A rotor with four swinging buckets stirs the air and heats its samples. We want a smooth bowl that turns with it at 5,000 rpm. Take heights from the yoke's flat underside, where the bowl is fixed by four M6 screws at 38 mm radius, at 45° to the buckets. The drive hub, 52 mm across there, passes through the middle.

The buckets pivot 155 mm from the axis, 89 mm up. Their floors are curved at 121 mm radius about the pivots, so they hang to 32 mm below the underside and swing out to 276 mm. Four brackets, in line with the screws, present backs curved at 281 mm radius, each with M4 screws 88 and 104 mm up. A lid slips over a rim 552 mm in outside diameter, 153 mm up. The chamber allows 630 mm. Yearly need: 300.

I spin the bowl in one piece from 3 mm 5052-H32, a soft alloy that takes the shape; at 300 a year a mandrel is cheaper than press tools. The wall is 568 mm across and steps in to the 552 mm rim, so the mandrel has to be split to come out.

The wall's own spin loads it in hoop tension: 2,680 kg/m³ x (148 m/s)² = 59 MPa, against a yield near 190 MPa. A plain hole trebles that at its edge, to 177 MPa, and the countersink lifts it to about yield or past it. The sheet is ductile and gives only at that spot, but repeated starts could crack it there, so a sample bowl has to be cycled to full speed and back before release.

The centre is raised 50 mm above the floor to meet the yoke while the buckets hang beside it. The wall runs into the floor at R106, and the tightest bend is 8 mm inside, over twice the thickness. The M4 holes are countersunk so that the heads lie flush in the air stream. The centre hole is 54 mm, and the rim has a 0.5 mm chamfer for the lid.

CAD program (FreeCAD, mm):

```python
"""Windshield. Z = 0 is the underside of the bowl's floor, 53 mm below the yoke's underside."""

import math

import FreeCAD as App
import Part
from FreeCAD import Vector

ARMS = (45, 135, 225, 315)
SHIELD_R, SHIELD_H, SHIELD_T, BELLY_R = 284, 206, 3, 106
RIM_R, RIM_CHAMFER, STEP_Z, STEP_BEND = 276, 0.5, 173, 8
CENTRE_HOLE, CENTRE_R, CENTRE_Z, FOOT_R, FOOT_BEND = 54, 50, 50, 105, 60  # raised centre
WALL_SCREWS_Z, M4_CLEAR, M4_HEAD, M6_CLEAR = (141, 157), 4.5, 9, 6.6
HUB_SCREW_R = 38

Z_AXIS = Vector(0, 0, 1)


def left_of(direction):
    """The unit normal to the left of a direction in the XZ plane."""
    return Vector(-direction.z, 0, direction.x).normalize()


def shield_profile(inset=0):
    """The outside of the sheet, from the centre hole to the rim chamfer, moved inward by inset."""
    step = SHIELD_R - RIM_R
    points = [Vector(x, 0, z) for x, z in (
        (CENTRE_HOLE / 2, CENTRE_Z), (CENTRE_R, CENTRE_Z), (FOOT_R, 0), (SHIELD_R, 0), (SHIELD_R, STEP_Z),
        (RIM_R, STEP_Z + step), (RIM_R, SHIELD_H - RIM_CHAMFER))]
    bends = [STEP_BEND, FOOT_BEND, BELLY_R, STEP_BEND + SHIELD_T, STEP_BEND]

    edges = []
    last = points[0] + left_of(points[1] - points[0]) * inset
    for before, corner, after, radius in zip(points, points[1:], points[2:], bends):
        u = (corner - before).normalize()
        v = (after - corner).normalize()
        half = u.getAngle(v) / 2
        setback = radius * math.tan(half)
        start = corner - u * setback + left_of(u) * inset
        middle = corner + (v - u).normalize() * (radius / math.cos(half) - radius) + left_of(u + v) * inset
        end = corner + v * setback + left_of(v) * inset
        edges.append(Part.LineSegment(last, start).toShape())
        edges.append(Part.Arc(start, middle, end).toShape())
        last = end
    rim = points[-1] + left_of(points[-1] - points[-2]) * inset
    edges.append(Part.LineSegment(last, rim).toShape())
    return edges


centre_edge = Part.makeLine(Vector(CENTRE_HOLE / 2, 0, CENTRE_Z + SHIELD_T), Vector(CENTRE_HOLE / 2, 0, CENTRE_Z))
rim_edge = Part.makePolygon([
    Vector(RIM_R, 0, SHIELD_H - RIM_CHAMFER),
    Vector(RIM_R - RIM_CHAMFER, 0, SHIELD_H),
    Vector(RIM_R - SHIELD_T + RIM_CHAMFER, 0, SHIELD_H),
    Vector(RIM_R - SHIELD_T, 0, SHIELD_H - RIM_CHAMFER),
])
outside = shield_profile()
inside = shield_profile(SHIELD_T)
profile = Part.Wire(outside + rim_edge.Edges + inside[::-1] + [centre_edge])
shield = Part.Face(profile).revolve(Vector(0, 0, 0), Z_AXIS, 360)

holes = []
for arm in ARMS:
    outward = App.Rotation(Z_AXIS, arm).multVec(Vector(1, 0, 0))
    hub_screw = outward * HUB_SCREW_R + Vector(0, 0, CENTRE_Z - SHIELD_T)
    holes.append(Part.makeCylinder(M6_CLEAR / 2, 3 * SHIELD_T, hub_screw, Z_AXIS))
    for z in WALL_SCREWS_Z:
        height = Vector(0, 0, z)
        holes.append(Part.makeCylinder(M4_CLEAR / 2, 3 * SHIELD_T,
                                       outward * (SHIELD_R - 2 * SHIELD_T) + height, outward))
        # 90 degree countersink, run 1 mm past the wall
        sink = M4_HEAD / 2 + 1
        holes.append(Part.makeCone(0, sink, sink, outward * (SHIELD_R - M4_HEAD / 2) + height, outward))

result = shield.cut(holes)
Part.show(result)
```
